This shaft carries one side of a tilting camera and turns it, through a gear that must slip on overload.

- Datum: the camera's middle plane; distances run outward along the tilt axis.
- Camera wall: 17.5 to 23.0 mm, bore 10.05 mm. An M3 set screw meets the shaft at right angles at 20.25 mm. The camera's inside must stay dry; a low-strength sealant closes the play in the bore.
- Lip seal for a 10 mm shaft: 23.5 to 25.5 mm. Water reaches its inner side.
- Ball bearing, 10 mm bore: 26.0 to 31.0 mm.
- Two disc springs, 10.2 mm bore: their inner side at 32.0 mm must be held against 500 N. They press the gear outward.
- Gear: bore 10.05 mm, outer face at 34.6 mm, which needs a friction face to at least 20 mm across.
- Cover: inside face at 35.9 mm.
- The shaft goes in from outside, once the camera is in place.
- Torque up to 1 N m, where the gear slips; 50°/s.
- 60 a year.

Everything is threaded on from one end, so the journal is a plain 10 mm from its chamfered tip to the head. It passes bearing and seal and ends flush with the inside of the camera's wall. Water reaches that wall from outside, and the 0.05 mm of play would let it into the camera, so the shaft is set in sealant. This goes into the wall's bore, not on the shaft, which would smear it on bearing and seal.

The seal's track is wet, which asks for stainless. At 50°/s the surface moves only about 0.3 m/min, so 303 can run unhardened. The piece is turned, grooved, milled for the set screw's flat, polished at the edges that pass the seal, and passivated.

The head is the gear's friction face: 22 mm across, starting at 34.6 mm. Only 1.3 mm remains to the cover, so the head is 1 mm thick. It keeps 0.3 mm of air as drawn, and 0.2 mm once the springs have seated the circlip.

A 10 x 1 circlip fills the space from 31 to 32 mm and backs the springs. They press it to the groove's inner end, which is drawn at 30.9 mm, so with the circlip against the bearing the shaft sits 0.1 mm further out than drawn. Its groove is 9.6 mm at the root, a step of 6.2 mm², so 500 N presses on it with 81 MPa.

A flat 0.6 mm deep, centred at 20.25 mm, gives the set screw a positive hold against turning and against sliding out. It passes the seal on the way in, and square ends, 0.6 mm high, could cut the lip. The free lip is about 9.4 mm across, so it sinks 0.3 mm into the flat, where a 0.3 mm rounding alone would still meet it with an upright wall. The ends therefore slope at 45°, like the tip's chamfer, which lifts the same lip just as far. The floor is 2.4 mm long, so the screw's 2 mm point meets a slope after 0.2 mm either way, and its thread keeps the slope from pushing it back. At the surface the flat runs from 18.45 to 22.05 mm, within the camera's wall. Its edges and that of the tip's chamfer are rounded by 0.3 mm and polished by hand, which the program leaves to a comment.

CAD program (build123d, mm):

```python
"""Drive trunnion."""

from build123d import *

LEAD = 0.5  # lead-in chamfer
FORK_Y = 31
FORK_POCKET_Y = 35.9
CAMERA_ROOM, TRUNNION_D, TRUNNION_SCREW_Y = (35, 38, 6.5), 10, 20.25
CUT = Mode.SUBTRACT


def outline(corners, plane=Plane.XY):
    """A closed outline; a corner's third number rounds it."""
    with BuildSketch(plane) as sketch:
        Polygon(*[c[:2] for c in corners], align=None)
        for c in corners:
            if len(c) > 2 and c[2]:
                fillet(sketch.vertices().sort_by_distance((*c[:2], 0))[0], c[2])
    return sketch.sketch


def prism(corners, plane, start, end, mode=Mode.ADD):
    extrude(outline(corners, plane.offset(start)), end - start, dir=plane.z_dir, mode=mode)


def both(half):
    return (-half, half)


def turned(profile, mode=Mode.ADD):
    """Revolves (diameter, z) corners about z; a third number chamfers the corner, a negative one rounds it."""
    points, corners = [Vector(c[0] / 2, c[1]) for c in profile], []
    for k, (c, p) in enumerate(zip(profile, points)):
        edge = c[2] if len(c) > 2 else 0
        if edge > 0:
            corners += [tuple(p + (points[n % len(points)] - p).normalized() * edge)[:2] for n in (k - 1, k + 1)]
        else:
            corners.append((p.X, p.Y, -edge))
    revolve(outline(corners, Plane.XZ), Axis.Z, mode=mode)


def groove(root, over, start, wide):
    """A turned groove from the diameter over to the diameter root."""
    turned([(root, start), (over, start), (over, start + wide), (root, start + wide)], CUT)


TILT_GEAR_Y, TILT_CLIP = (FORK_Y + 0.4, FORK_Y + 3.6), FORK_Y + 1
TRUNNION_START, TRUNNION_FLAT = CAMERA_ROOM[0] / 2, TRUNNION_D / 2 - 0.6


def trunnion(d, start, end):
    """A trunnion with a head from start to end."""
    turned([(0, TRUNNION_START), (TRUNNION_D, TRUNNION_START, LEAD), (TRUNNION_D, start), (d, start), (d, end), (0, end)])
    edge = [(TRUNNION_FLAT, 1.2), (6, 1.2 + 6 - TRUNNION_FLAT)]  # the set screw's flat, whose ends slope at 45 degrees to lift the seal's lip
    prism([(x, TRUNNION_SCREW_Y - z) for x, z in edge] + [(x, TRUNNION_SCREW_Y + z) for x, z in edge[::-1]], Plane.XZ, *both(5), CUT)  # its edges and the tip's are rounded by 0.3 and polished by hand


with BuildPart() as pin:
    trunnion(22, TILT_GEAR_Y[1], FORK_POCKET_Y - 0.3)
    groove(9.6, 11, TILT_CLIP - 1.1, 1.1)

result = pin.part
```
